This is the floor of a small linear stage. It ties a guide rail, a motor mount and an end plate together and bolts to the customer's rig. Positions are from the middle of the motor-end edge: x across, y along.

- Rig: eight M3 cap screws from above at x ±10, y 17.5, 42.5, 67.5 and 92.5; heads below the top face
- Rail: 12 mm wide, y 10 to 110, on the midline; four M3 screws at the same y, reaching 4.05 mm below its foot and not past the underside
- The rail's foot lies 0.5 mm below the feet of the two plates
- Motor mount: two M3 cap screws from below at x ±10, y 6.5; 2 mm dowels at x ±12, y 2
- End plate: two M2 cap screws from below at x ±8.2, y 107.2; dowels at x ±12, same y
- Dowels 6 mm long, 3 mm standing out
- Load: 175 N pushing the plates apart, 21 mm above their feet
- Room: 32 x 115 mm
- 1,000 a year

Everything here is a matter of position, so the base is milled from 6061-T6 flat bar. The rail seat and dowel holes are cut in the same set-up, which puts both plates on the rail's line. Black anodising protects it.

The seat is 12.02 mm wide and 0.5 mm deep. It holds the rail straight with 0.02 mm of play and sets its foot at the required level.

The base is 5 mm thick. An M3 head is 3 mm high, so a 3.2 mm counterbore sinks it and leaves 1.8 mm to clamp. Under the rail 4.5 mm remain, and the 4.05 mm screw ends stop 0.45 mm short of the underside.

The counterbores' inner walls are at x ±7 and the seat's at ±6, so about 1 mm of wall stays between them, and 0.8 mm at the chamfered mouths. The body is 28 mm wide and 110 mm long. Dowel holes are reamed 3 mm deep, with the drill's hole running 0.6 mm further for the reamer's tip.

CAD program (FreeCAD, mm):

```python
"""Base."""

import FreeCAD as App
import Part
from FreeCAD import Vector

M2, M2_5, M3 = 2, 2.5, 3
PITCH = {M2: 0.4, M2_5: 0.45, M3: 0.5}
CLEARANCE = {M2: 2.2, M2_5: 2.7, M3: 3.2}  # ISO 273, fine series
COUNTERBORE = {M2: (4.2, 2.2), M3: (6, 3.2)}  # across and deep, for ISO 4762 heads
TAP_RUNOUT = 1.6  # pitches of drilled hole under a blind thread
EDGE = 0.2
MOUTH = 0.15
LEAD_IN = 0.3
WIDTH = 28
BASE_L, BASE_T, BASE_CORNER_R = 110, 5, 0.5
RAIL_SEAT_W, RAIL_SEAT_DEPTH = 12.02, 0.5
ROW_GAP = 20  # between the two rows of rig screws, and between the motor mount's two screws
HOLE_PITCH, HOLE_COUNT = 25, 4
HOLE_YS = [BASE_L / 2 + (i - (HOLE_COUNT - 1) / 2) * HOLE_PITCH for i in range(HOLE_COUNT)]
ROW_XS = (-ROW_GAP / 2, ROW_GAP / 2)
MOUNT_FOOT_Y, END_FOOT_Y = 6.5, BASE_L - 2.8  # screws from below
END_FOOT_GAP = 16.4
END_FOOT_XS = (-END_FOOT_GAP / 2, END_FOOT_GAP / 2)
DOWEL_D = 2
DOWEL_GAP = 24
MOUNT_DOWEL_Y = 2
DOWEL_SEAT = 3
REAM_STOCK, REAM_RUNOUT = 0.2, 0.6  # on the diameter, and under the reamer's tip
DOWEL_XS = (-DOWEL_GAP / 2, DOWEL_GAP / 2)
DOWELS = [(x, y) for y in (MOUNT_DOWEL_Y, END_FOOT_Y) for x in DOWEL_XS]
RAIL_Z = BASE_T - RAIL_SEAT_DEPTH


def drilled_depth(d, thread):
    return thread + TAP_RUNOUT * PITCH[d]


def hole(r, depth=None):
    """A cylinder down from the origin, longer than the base is thick if no depth is given."""
    depth = depth or 2 * BASE_T
    return Part.makeCylinder(r, depth, Vector(0, 0, -depth))


def chamfered_hole(d, depth=None, lead_in=LEAD_IN):
    cone = Part.makeCone(d / 2, d / 2 + lead_in, lead_in, Vector(0, 0, -lead_in))
    return hole(d / 2, depth).fuse(cone)


def tapped_hole(d, thread=None):
    """A thread with a chamfered mouth: through, or blind with the tap drill's hole under it."""
    tool = chamfered_hole(d, thread, MOUTH)
    if thread:
        tool = tool.fuse(hole((d - PITCH[d]) / 2, drilled_depth(d, thread)))
    return tool.removeSplitter()


def cap_screw_hole(d, depth=None):
    head = chamfered_hole(COUNTERBORE[d][0], depth or COUNTERBORE[d][1], EDGE)
    return head.fuse(hole(CLEARANCE[d] / 2)).removeSplitter()


def dowel_hole(depth):
    """Reamed, with the drill's hole under it."""
    drilled = hole((DOWEL_D - REAM_STOCK) / 2, depth + REAM_RUNOUT)
    return chamfered_hole(DOWEL_D, depth).fuse(drilled).removeSplitter()


def rims(shape):
    """The outer edges of the lowest and the highest face."""
    return [e for e in shape.Edges
            if min(abs(e.CenterOfMass.z), abs(e.CenterOfMass.z - BASE_T)) < 1e-4]


base = Part.makeBox(WIDTH, BASE_L, BASE_T, Vector(-WIDTH / 2, 0, 0))
base = base.makeFillet(BASE_CORNER_R, [e for e in base.Edges if e.BoundBox.ZLength > BASE_T / 2])
base = base.makeChamfer(EDGE, rims(base))
base = base.cut(Part.makeBox(RAIL_SEAT_W, BASE_L, RAIL_SEAT_DEPTH, Vector(-RAIL_SEAT_W / 2, 0, RAIL_Z)))

holes = [tapped_hole(M3).translated(Vector(0, y, RAIL_Z)) for y in HOLE_YS]
holes += [cap_screw_hole(M3).translated(Vector(x, y, BASE_T)) for x in ROW_XS for y in HOLE_YS]
# Screws and dowels of the motor mount and the end plate
for d, xs, y in ((M3, ROW_XS, MOUNT_FOOT_Y), (M2, END_FOOT_XS, END_FOOT_Y)):
    from_below = cap_screw_hole(d).rotated(Vector(0, 0, 0), Vector(0, 1, 0), 180)
    holes += [from_below.translated(Vector(x, y, 0)) for x in xs]
holes += [dowel_hole(DOWEL_SEAT).translated(Vector(x, y, BASE_T)) for x, y in DOWELS]

result = base.cut(holes).removeSplitter()
Part.show(result)
```
